Anyone must be able to stop a robotic mower by hitting this part, anywhere on its top, in rain and with dirt around it. It works in a closed pit: with the pivot axis as datum, the floor lies 14 mm below, saddles for 6 mm pins stand between 34 and 37.6 mm either side of the middle, screws 41 mm either side hold the pins down with heads of 12 mm, and two sensors under the floor, 42 mm either side and 52 mm ahead, read stop when their 6 x 3 mm magnets rise by about 3.5 mm. A spring of 12 mm diameter pushes up 50 mm behind the axis with 7 N, from 3 mm below it to 25 mm above; fixed stops there end the stroke after 6 mm. The part shows through a notch in the lid, 75 mm wide and 17 mm up, which starts 28.5 mm behind the axis and is open at the lid's rear edge, 62 mm behind; the pit's rear wall stands 73 mm behind. A switch pedestal 35 mm wide stands in the middle, from 5 to 33 mm ahead. Yearly: 30,000.

The saddles make the part a rocker on two pins that lie wide apart; a plain plunger could tilt and jam when hit at one end. Wherever the top is pressed, it turns about the same axis.

The top is about 72 x 40 mm and stands 28 mm above the axis, well proud of the lid. Pressing it down by 6 mm is a turn of 7°, which lifts the magnets, 52 mm ahead of the axis, by 6.3 mm. The sensors need about 3.5 mm. The floor stays closed, and a lost magnet also reads as stop.

Two arms run forward, one on each side of the switch pedestal, and carry pins and magnet cups. The cups have 1 mm floors, so the magnets sit close to their sensors. A ring under the top centres the spring. Red ASA holds its colour outdoors, and injection moulding makes button, arms and pins as one piece.

The part in CadQuery (millimetres):

```python
"""Stop button. The constants give places on the mower: z from the ground, y to the rear from the wheels' axle."""

import math
import cadquery as cq

WALL = 3
SIDES = (1, -1)
DRAFT = 1
ROOT = 1.5  # radius of the inside corners between walls
PIT_Z = 220
STOP_W, STOP_L, STOP_Y, STOP_TOP = 72, 40, 38, 262
STOP_Z = 234
STOP_PIVOT_Y = -12
STOP_ARM_X = 30
STOP_PIN_D = 6
STOP_SCREW_X = 41
STOP_PIN_END = STOP_SCREW_X - 3.6
STOP_MAGNET = (42, -64)
STOP_MAGNET_Z = PIT_Z + 1


def pad(w, l, r, z0, z1, draft=DRAFT):
    outline = cq.Sketch().rect(w, l).vertices().fillet(r)
    return cq.Workplane("XY", origin=(0, 0, z0)).placeSketch(outline).extrude(z1 - z0, taper=draft)


def rib(a, b, z0, z1, t=2.2):
    """A rib from a to b in plan."""
    angle = math.degrees(math.atan2(b[1] - a[1], b[0] - a[0]))
    return (
        cq.Workplane("XY")
        .transformed(offset=((a[0] + b[0]) / 2, (a[1] + b[1]) / 2, z0), rotate=(0, 0, angle))
        .rect(math.dist(a, b), t)
        .extrude(z1 - z0, taper=0.6)
    )


def turned(profile, spot=(0, 0)):
    """A profile (r, z), revolved about the vertical through a spot."""
    return (
        cq.Workplane("XZ", origin=(spot[0], spot[1], 0))
        .polyline(profile)
        .close()
        .revolve(360, (0, 0, 0), (0, 1, 0))
    )


STOP_CUP = (STOP_MAGNET[0], STOP_MAGNET[1] - STOP_Y)


def make_stop_button():
    """A rocker, with its pins at z = 0 and y = -50; the origin lies under the middle of its top, and y runs to the rear. Pressed anywhere, it lifts two magnets off the pit's floor, and so off their switches."""
    height, pivot, foot, arm = STOP_TOP - STOP_Z, STOP_PIVOT_Y - STOP_Y, PIT_Z - STOP_Z, 8
    part = pad(STOP_W + 0.6, STOP_L + 0.6, 8, 0, height).faces(">Z").edges().chamfer(2.5)
    # Arms, pins, magnet cups and the spring's seat
    for s in SIDES:
        part = part.union(rib((s * STOP_ARM_X, 2 - STOP_L / 2), (s * STOP_ARM_X, pivot - 7), 0, arm, 3.4))
        part = part.union(rib((s * STOP_ARM_X, pivot - 6), (s * STOP_CUP[0], STOP_CUP[1]), 0, arm, 3.4))
        part = part.union(
            cq.Workplane("YZ", origin=(s * (STOP_ARM_X - 1), pivot, 0))
            .circle(STOP_PIN_D / 2)
            .extrude(s * (STOP_PIN_END - STOP_ARM_X + 1))
        )
    part = part.cut(pad(STOP_W - 3.6, STOP_L - 3.6, 6, -1, height - WALL).faces(">Z").edges().fillet(ROOT))
    cups = [(s * STOP_CUP[0], STOP_CUP[1]) for s in SIDES]
    for cup in cups:
        part = part.union(turned([(0, foot), (4.7, foot), (5, 0), (4.85, arm), (0, arm)], cup))
    for cup in cups:
        part = part.cut(
            turned([(0, STOP_MAGNET_Z - STOP_Z), (3.07, STOP_MAGNET_Z - STOP_Z), (3.3, arm + 1), (0, arm + 1)], cup)
        )
    return part.union(
        turned([(6.3, height - 1), (8.1, height - 1), (7.9, height - WALL - 4), (6.6, height - WALL - 4)])
    )


result = make_stop_button()
```
